A valve rises through an oversize hole in an oven's painted sheet-metal roof. The gap round it has to be covered. Two per oven, 800 a year.

Sizes from the hole's centre and the roof's top face:
- hole 20 mm across;
- valve body: a hexagon 12.7 across flats, whose underside ends about level with the roof. It screws into a taper pipe thread below, and nothing may stop it before that thread is tight;
- the valve can stand up to 2 forward or back of centre, and moves another 0.8 rearward as the oven heats;
- a hose nipple leaves the hexagon to the rear, its underside 6 above the roof;
- warm metal, wiping with alcohol, in plain view. No load.

The cover must follow the valve without ever being clamped by it, because only the pipe thread may stop the valve. So the bore is 15.5 mm: the hexagon, 14.7 mm over its corners, passes through with 0.4 mm a side. The washer simply lies on the roof and slides with the valve.

It is 37 mm across. With the valve 2.8 mm off centre and the play taken up, it still laps the edge of the 20 mm hole by about 5 mm.

The rim is 0.8 mm thick, and the top slopes up to 2 mm at the middle. That gives a thin edge on the paint and stays well under the nipple.

Stainless 303 turns freely and needs no plating. Each piece is turned, drilled and parted off from bar, then polished.

The model, in build123d:

```python
"""Trim washer."""

from build123d import *

TRIM, TRIM_BORE = [(37, 0), (37, 0.8), (24, 2)], 15.5  # the hexagon passes through it, so that only the thread stops the valve


def turned(*rows):
    """A solid of revolution about z through rows of (diameter, z)."""
    with BuildPart() as solid:
        with BuildSketch(Plane.XZ):
            Polygon((0, rows[0][1]), *[(d / 2, z) for d, z in rows if d], (0, rows[-1][1]), align=None)
        revolve()
    return solid.part


def bored(bore, *rows):
    with BuildPart() as piece:
        add(turned(*rows))
        Hole(bore / 2)
    return piece.part


result = bored(TRIM_BORE, *TRIM)
```
